A bearing housing in a welding machine sits at the potential of the work, while the wall behind it is earthed. The four bolts that join them would bridge the two. One of these pieces goes on each bolt to prevent it.

- Bolt: M16, tightened to a clamping force of 18.8 kN.
- Hole in the housing's flange: 19 mm, through 20 mm of cast iron.
- Under the bolt's head lies a steel washer, 30 mm across.
- A 3 mm insulating pad already separates housing and wall; this piece must not press on it.
- The bolt must touch the housing nowhere.
- Number needed: 800 a year.

The bolt threatens to touch in two places, in the hole and under its head, so the piece is a sleeve with a flange. I turn it from phenolic laminate rod, which insulates and keeps its clamping force better than a soft plastic would.

Between 16 mm of bolt and 19 mm of hole there is little room. The sleeve is 18.7 mm outside and 16.4 inside, a wall of 1.15 mm. It needs no strength there, as friction carries the housing's load. Sleeve and bore are cut in one chucking so that this thin wall is even.

The flange matches the washer at 30 mm and is 3 mm thick. It bears on the ring outside the 19 mm hole: 18,800 / 423 = 44 MPa.

The sleeve is 18 mm long in a 20 mm hole, so it ends 2 mm short of the pad and the flange always seats first.

CAD program (CadQuery, mm):

```python
"""Bearing collar. An insulating sleeve for a bolt; its flange bears on z = 0."""

import cadquery as cq

LEAD_IN = 1
WASHER = {6: (6.4, 12, 1.6), 8: (8.4, 16, 1.6), 10: (10.5, 20, 2), 12: (13, 24, 2.5), 16: (17, 30, 3)}  # ISO 7089
BEARING_COLLAR, COLLAR_T = (16.4, 18.7, 18, WASHER[16][1]), 3  # bore, sleeve, its length, flange

hole, outside, length, flange = BEARING_COLLAR
c = LEAD_IN / 2

result = (
    cq.Workplane("XY")
    .circle(outside / 2)
    .extrude(-length)
    .faces("<Z")
    .edges()
    .chamfer(c)
    .faces(">Z")
    .workplane()
    .circle(flange / 2)
    .extrude(COLLAR_T)
    .faces(">Z")
    .workplane()
    .hole(hole)
)
```
